A small water valve that rinses the drip tray sits at the end of a short 30 x 2 tube, which is welded into the tray's thin side wall. The wall shouldn't carry the valve. Please design a hanger from the frame rail above.

Measure from the rail's outer face and underside. The rail is 60 mm square tube with 4 mm corner radii. The water tube crosses below it at a right angle, its axis 83 mm under the rail. The hanger's axis is 17 mm in from the outer face, the tray wall is 65 mm in, and the valve's axis is 125 mm out. Allow 10 kg for the valve with its actuator.

Everything gets hosed down, so leave no pocket that holds water. Quantity: 40 a year.

A solid round bar does this with two welds and has no hollow to collect water. I saw it from 25 mm bright bar in 304, which welds to the frame and stands hosing, and polish it.

The length follows from the tube: 83 - 15 = 68 mm, from the rail's underside to the tube's crown. A flat lower end would touch the tube only along a 25 mm line, and the gap that opens to both sides would grow to 15 - √(15² - 12.5²) = 6.7 mm at the bar's edge. That is too much to fill on a 2 mm tube wall without burning through it or leaving a crevice for water. So the lower end has a saddle of 15 mm radius, whose flanks reach down to 68 + 6.7 = 74.7 mm: I saw the bar 75 mm long and mill the saddle across it until 68 mm are left in the middle. It is then set on the tube outside the rail and slid in under it.

The valve hangs 142 mm outside the bar. If the bar takes all of that moment, it sees 98 N x 0.142 m = 13.9 N m, and with a section modulus of 1534 mm³ that is 9 MPa. Strength would allow a thinner bar, but the long saddle helps the lower weld. Thicker would not fit well: the rail's flat begins 4 mm in from its face, so 26 mm is the most that stands fully on it.

The model, in CadQuery:

```python
"""Rinse hanger. Takes the rinse valve's weight off the tray's wall.

Drawn upside down on the bar's own axis: z = 0 is the end on the rail's underside, and z runs down to the tube.
The constants are places in the whole product, with heights from the floor.
"""

import cadquery as cq

FRAME_TOP = 500
RAIL = 60
RAIL_UNDER = FRAME_TOP - RAIL
POST_D = 25
RINSE_AT = (-905, -780, 357)
FLY_25_TUBE = 15
TUBE_AXIS = RAIL_UNDER - RINSE_AT[2]  # below the rail

# the water tube runs along x and cuts the saddle
tube = cq.Workplane("YZ").center(0, TUBE_AXIS).circle(FLY_25_TUBE).extrude(POST_D, both=True)
hanger = cq.Workplane("XY").circle(POST_D / 2).extrude(TUBE_AXIS).cut(tube)

result = hanger
```
